- Roof over the syringe in the head of a toy arm's forearm; it is what the child sees from above.
- Datum: the front pair of tabs, on the centreline.
- Forearm sides: two 3 mm plates, centred 11 mm to each side, whose top edges are the seat. Each has two tabs, 9 mm long and 5 mm high, at the datum and 38 mm behind it. The seat runs from 16.5 mm ahead to 64.5 mm behind, where a sloping board takes over, 25 mm wide.
- Outer side panels: inner faces 34 mm apart, from 14 mm ahead of the datum to 54 mm behind. They rise 1.5 mm above the seat, and the roof closes the gap between them.
- Load: a thumb pressing down, 30 N.
- Pressed on without glue. 30,000 a year.

Two widths are asked for: 34 mm between the outer panels, and 25 mm where the roof meets the sloping board. One flat profile gives both. It is cut by laser from 3 mm MDF, printed on the outside.

The wide part is 68 mm long, the same as the panels, and fills the space between them, so their upper edges end halfway up its thickness. The narrow part runs through from 20 mm ahead of the datum to the slope. It overhangs the seat by 3.5 mm at the front.

Four slots, 8.9 x 2.9 mm, press on to the forearm's tabs, which stand 2 mm through. The forearm's sides are 22 mm apart between centres, so a thumb's 30 N in the middle makes 30 x 22/4 = 165 N mm. Even a strip only 20 mm wide sees 5.5 MPa from that, and the roof needs no rib.

CAD program (FreeCAD, mm):

```python
"""Cowl top. The origin is 20.5 mm above the elbow's axis, 103.5 mm behind the datum; -x is forward, and the underside lies at z = 0."""

import FreeCAD as App
import Part
from FreeCAD import Vector

T = 3  # printed MDF
GRIP = 0.1  # a slot is this much shorter and narrower than its tab; a thumb's push goes through the seat
ARM_Y = 9.5
ARM_HALF = 13
SLOPE = ((-39, 20.5), (-22, ARM_HALF))
COWL_Y = 17
COWL_FRONT = -124.5
COWL_SIDE = (-117.5, -49.5)
COWL_TABS = (-103.5, -65.5)
COWL_TAB = 9


def block(x0, x1, y0, y1, radius=0):
    box = Part.makeBox(x1 - x0, y1 - y0, T, Vector(x0, y0, 0))
    if radius:
        box = box.makeFillet(radius, [e for e in box.Edges if e.BoundBox.ZLength > T / 2])
    return box


def slots(places, length, width=T):
    dx, dy = length - GRIP, width - GRIP
    return [Part.makeBox(dx, dy, T + 2, Vector(x - dx / 2, y - dy / 2, -1)) for x, y in places]


top = block(COWL_FRONT + 1, SLOPE[0][0], -ARM_Y - T, ARM_Y + T, 1)
top = top.fuse(block(*COWL_SIDE, -COWL_Y, COWL_Y)).removeSplitter()
top = top.cut(slots([(x, side * (ARM_Y + T / 2)) for x in COWL_TABS for side in (-1, 1)], COWL_TAB))

result = top
Part.show(result)
```
